Please design the clips that keep a round projection screen in its turning ring. Radii are from the ring's centre, heights from its front face.

The glass has a radius of 177.8 and weighs 1.5 kg. It lies on a cork gasket in a recess of radius 179.5 and, before the cork is squeezed, stands 0.3 proud of the face. The picture fills the ring's opening, radius 174, and none of it may be covered. Engraved scale marks begin at radius 189 and must stay readable.

Three M3 threads at radius 184.5 take knurled screws, so that the glass can be changed by hand. The clips must hold it firmly without a hard point that could crack it. With three to a machine we need 450 a year.

Between the picture and the scale there is a band from radius 174 to 189, and the clip fills exactly that. It is an arc 15 degrees long, about 48 mm at the screw. It covers 3.8 mm of the glass edge, no picture and no marks.

The glass stands 0.3 proud, so the clip has to bend as the screw pulls it toward the ring. I use 0.5 mm stainless spring steel, which gives and springs back; a thick rigid clip would tilt between the glass edge at radius 177.8 and its own outer edge at 189, and put 4.5 / 11.2, or 40%, of the screw's force on the glass, until the cork had given the whole 0.3 and the clip lay flat on the ring. The long arc spreads the pressure.

It is flat, so laser cutting makes it complete, with one 3.4 hole for the M3 screw. Tumbling rounds the cut edges that lie on the glass.

The model, in FreeCAD:

```python
"""Glass clip."""

import math

import FreeCAD as App
import Part
from FreeCAD import Vector

CLEAR = {3: 3.4, 4: 4.5, 5: 5.5, 6: 6.6, 8: 9, 10: 11}  # holes for metric screws

RING_BORE = 174
CLIP_R = 184.5
CLIP_T = 0.5


def sector(r, z, half):
    """Part of a ring, half degrees to each side of x."""
    c, s = math.cos(math.radians(half)), math.sin(math.radians(half))
    a = Vector(r[0] * c, -r[0] * s, z[0])
    b = Vector(r[1] * c, -r[1] * s, z[0])
    d = Vector(r[1] * c, r[1] * s, z[0])
    e = Vector(r[0] * c, r[0] * s, z[0])
    wire = Part.Wire([
        Part.LineSegment(a, b).toShape(),
        Part.Arc(b, Vector(r[1], 0, z[0]), d).toShape(),
        Part.LineSegment(d, e).toShape(),
        Part.Arc(e, Vector(r[0], 0, z[0]), a).toShape(),
    ])
    return Part.Face(wire).extrude(Vector(0, 0, z[1] - z[0]))


clip = sector((RING_BORE, CLIP_R + 4.5), (0, CLIP_T), 7.5)
hole = Part.makeCylinder(CLEAR[3] / 2, CLIP_T + 2, Vector(CLIP_R, 0, -1))

result = clip.cut(hole)
Part.show(result)
```
